When the robot drives up to its charging dock, two sprung poles meet two brass contacts on its front cover. This part carries the contacts and insulates them from each other.

Datum: midway between the contacts, on the cover's outer face, 105 mm above the floor. The contacts sit 30 mm to either side. Each has a head 30 mm across and an M6 stud that passes through the 3 mm cover. A silicone gasket, 1.5 mm thick and squeezed to 1.2 mm, lies between this part and the cover. The cover is flat for 150 mm to each side, 50 mm down and 60 mm up. It leans back by 3°, so its foot, 51 mm lower, stands 2.7 mm further forward.

The contacts carry 40 A at 29 V and get warm. Allow 50 N from each pole, and daily wiping with disinfectant. Build rate: 300 a year.

Glass-epoxy sheet (FR4) insulates, takes up hardly any water and stays stiff under the clamped studs. The part is a flat plate, so it is routed from 6 mm sheet and needs no tool. Its edges are sanded and lacquered, so that no glass fibres catch the cloth. Acetal would be easier to cut, but it burns readily (UL 94 HB), and the robot charges with nobody by: a fouled contact of 10 mΩ makes 16 W of heat at 40 A, which can melt acetal and, if it gets worse, light it. The FR4 is rated V-0: it doesn't melt, and it goes out by itself once the flame is gone.

The plate can't keep that heat from the cover, though. The studs lead it into the cover's ASA, which softens near 100 °C and burns too. So the charging circuit's designer is asked for a thermal switch on each stud's cable lug, which ends the charge at 80 °C.

It measures 110 × 48 mm. That leaves 10 mm beyond the contact heads at the ends and 9 mm above and below, and 30 mm of bare plastic between the heads, ample for 29 V. At 6 mm thick it brings the contacts well ahead of the cover's foot, which would otherwise stand 2.7 mm in front of their seat.

Two 6.6 mm holes, 60 mm apart, let the M6 studs through. Each head bears on about 670 mm² of plastic, so neither the pole's 50 N nor the nut's clamping presses it in. The corners have 12 mm radius.

The part in build123d (millimetres):

```python
"""Dock block. The origin is midway between the holes on the back face, 1.2 mm in front of the brief's datum, and z points away from the cover."""

from build123d import *

DOCK_PITCH = 60
DOCK_BLOCK = (110, 48, 6)  # FR4 sheet, UL 94 V-0
CLEAR = {3: 3.4, 4: 4.5, 5: 5.5, 6: 6.6, 8: 9}


def grid(dx, dy, at=(0, 0)):
    return [(at[0] + sx * dx / 2, at[1] + sy * dy / 2) for sx in (-1, 1) for sy in ((-1, 1) if dy else (0,))]


def circles(d, points):
    with Locations(*points):
        Circle(d / 2, mode=Mode.SUBTRACT)


def slab(length, width, thickness, radius, d=0, holes=()):
    with BuildPart() as plate:
        with BuildSketch():
            RectangleRounded(length, width, radius)
            if holes:
                circles(d, holes)
        extrude(amount=thickness)
    return plate.part


result = slab(*DOCK_BLOCK, 12, CLEAR[6], grid(DOCK_PITCH, 0))
```
